The body of an 80 mm three-jaw chuck for a rotary marking axis; 1,500 a year. Heights run from the centre of its back face.

- Mounting: a 54.98 mm spigot, 3 mm high, and three M6 screws on a 66 mm circle, 9.5 mm long inside.
- Scroll: a ring of 54.2 mm with a 30 mm bore, turning between 25.5 and 37.2 mm. Round the bore, out to 39 mm across, its underside lies higher, at 29 mm.
- Three pinions, radial at 20.5 mm, midway between the jaws. Heads are 21.94 mm thick, out to 38.4 mm from the axis; inner pilots 5.94 mm, in to 11.3 mm. A 3.2 mm pin, 33 mm out and 9.6 mm aside, holds each one.
- Cover: 54.2 mm wide, from 4 to 7 mm, with three M3 screws on a 24 mm circle. Its sleeve, 30 mm inside and 35 mm outside, reaches up to 28.9 mm and keeps the scroll up; it is notched for the pinions' pilots.
- Three jaws, 11.94 mm wide, soles at 37.5 mm, teeth down to 34.5 mm. Their side grooves, 3.5 mm deep, span 40 to 47 mm.

Each jaw grips with about 4 kN. A 13 mm screw head must pass through the middle. Sliding faces are greased.

Cast iron suits this body: greased, it slides well against hardened jaws, and a cored casting brings the deep pocket nearly to shape. The working faces are then turned, milled, bored and ground.

The body is 80 mm across and 50 mm long. From the back, a 55 mm recess takes the spigot, and a 54.5 mm pocket runs up to 37.3 mm, 0.1 mm above the scroll. A 29.94 mm hub stands in the pocket as the scroll's bearing, with a 16 mm bore. The wall round the pocket is 12.75 mm thick, enough to guide the pinions' heads in 22 mm bores. Their pilots run in blind 6 mm holes in the hub, so each pinion is held at both ends.

Three slots 12 mm wide guide the jaws sideways. Ribs 2.5 mm proud and 7 mm high on both walls keep the jaws from lifting when they grip. Threads for the pins, cover and mounting all open to the back. Dots beside each slot number it.

The part in CadQuery (millimetres):

```python
"""Chuck body."""

from math import radians, tan
import cadquery as cq

EDGE = 0.5  # chamfer of edges and lead-ins
DRILL_POINT, JIG_POINT = 140, 118  # carbide and HSS drills
THREADS = {3: (0.5, 2.5, 3.4), 4: (0.7, 3.3, 4.5), 5: (0.8, 4.2, 5.5), 6: (1, 5, 6.6), 8: (1.25, 6.8, 9)}  # pitch, tap drill, clearance hole
CHUCK_D, CHUCK_L, CHUCK_BORE, CHUCK_EDGE = 80, 50, 16, 0.8
RECESS_D, RECESS_L, BOLT_CIRCLE, BOLT_ANGLE, BOLT_THREAD = 55, 3.5, 66, 30, 11
HUB_D, HUB_END, POCKET_D, POCKET_FLOOR = 30, 7, 54.5, 37.3
JAW_SLOT_W, JAW_SLOT_DEPTH, RIB_GAP, RIB_TOP, RIB_H = 12, 16, 7, 3, 7
PINION_Z, PINION_ANGLE, PINION_D, PINION_MOUTH_D = 20.5, 60, 22, 26
PINION_PILOT_D, PINION_PILOT_SEAT = 6, 10.7
RETAINER_AT, RETAINER_END, RETAINER_THREAD = (33, 9.6), 30, 9
COVER_CIRCLE = 24
COVER_THREAD = 6.5
SLEEVE_D = 35
RUN = 0.06  # running play on a diameter or width
DOT_D, DOT_DEPTH, DOT_PITCH = 2, 0.3, 3.5
SLOT_DOTS_AT = (34, 10)


def point_length(d, point=DRILL_POINT):
    """Length of a drill's point."""
    return d / 2 / tan(radians(point / 2))


def drill_depth(size, depth):
    """Depth of the full tap drill under a thread."""
    return depth + 1.6 * THREADS[size][0]


def turned(*outline):
    """A solid of revolution about Z from (radius, z) corners."""
    return cq.Workplane("XZ").polyline(outline).close().revolve(360, (0, 0, 0), (0, 1, 0))


def drilled_hole(d, depth, point=DRILL_POINT):
    """A blind hole from z = 0 down, with the drill's point."""
    return turned((0, 0), (0, -depth - point_length(d, point)), (d / 2, -depth), (d / 2, 0))


def tapped_hole(size, depth, drilled=None):
    """A blind tapped hole from z = 0 down."""
    core, drilled = THREADS[size][1], drilled or drill_depth(size, depth)
    return turned((0, 0), (0, -drilled - point_length(core)), (core / 2, -drilled), (core / 2, -depth), (size / 2, -depth), (size / 2, 0))


def about_x(tool):
    """The tool turned over, to cut upwards."""
    return tool.rotate((0, 0, 0), (1, 0, 0), 180)


def about_z(tool, angle):
    """The tool turned about the chuck's axis."""
    return tool.rotate((0, 0, 0), (0, 0, 1), angle)


def on_pinion_axis(tool):
    """The tool laid from Z onto the first pinion's axis."""
    return about_z(tool.rotate((0, 0, 0), (0, 1, 0), 90).translate((0, 0, PINION_Z)), PINION_ANGLE)


outer, mouth = CHUCK_D / 2, (PINION_MOUTH_D - PINION_D) / 2
hub = (HUB_D - RUN) / 2
body = turned(
    (CHUCK_BORE / 2, HUB_END),
    (hub - EDGE, HUB_END),
    (hub, HUB_END + EDGE),
    (hub, POCKET_FLOOR),
    (POCKET_D / 2, POCKET_FLOOR),
    (POCKET_D / 2, RECESS_L),
    (RECESS_D / 2, RECESS_L),
    (RECESS_D / 2, EDGE),
    (RECESS_D / 2 + EDGE, 0),
    (outer - CHUCK_EDGE, 0),
    (outer, CHUCK_EDGE),
    (outer, CHUCK_L - CHUCK_EDGE),
    (outer - CHUCK_EDGE, CHUCK_L),
    (CHUCK_BORE / 2, CHUCK_L),
)

# jaw slots with their guide ribs
ribs = (
    cq.Workplane("YZ", origin=(0, 0, CHUCK_L - RIB_TOP - RIB_H / 2))
    .rarray(RIB_GAP + JAW_SLOT_W, 1, 2, 1)
    .rect(JAW_SLOT_W, RIB_H)
    .extrude(CHUCK_D)
)
jaw_slot = (
    cq.Workplane("YZ", origin=(0, 0, CHUCK_L))
    .rect(JAW_SLOT_W, 2 * JAW_SLOT_DEPTH)
    .extrude(CHUCK_D)
    .cut(ribs)
)

pinion_seat = on_pinion_axis(
    turned((0, SLEEVE_D / 2), (PINION_D / 2, SLEEVE_D / 2), (PINION_D / 2, outer - mouth), (PINION_MOUTH_D / 2, outer), (0, outer))
)
pinion_pilot = on_pinion_axis(
    drilled_hole(PINION_PILOT_D, HUB_D / 2 - PINION_PILOT_SEAT, JIG_POINT).translate((0, 0, HUB_D / 2))
)
retainer_hole = about_z(about_x(tapped_hole(4, RETAINER_THREAD, RETAINER_END)).translate((*RETAINER_AT, 0)), PINION_ANGLE)
bolt_hole = about_z(about_x(tapped_hole(6, BOLT_THREAD)).translate((BOLT_CIRCLE / 2, 0, 0)), BOLT_ANGLE)
cover_hole = about_x(tapped_hole(3, COVER_THREAD)).translate((COVER_CIRCLE / 2, 0, HUB_END))
slot_dot = drilled_hole(DOT_D, DOT_DEPTH)

for k in range(3):
    for tool in (jaw_slot, pinion_seat, pinion_pilot, retainer_hole, bolt_hole, cover_hole):
        body = body.cut(about_z(tool, 120 * k))
    for dot in range(k + 1):
        at = (SLOT_DOTS_AT[0] - dot * DOT_PITCH, SLOT_DOTS_AT[1], CHUCK_L)
        body = body.cut(about_z(slot_dot.translate(at), 120 * k))

result = body
```
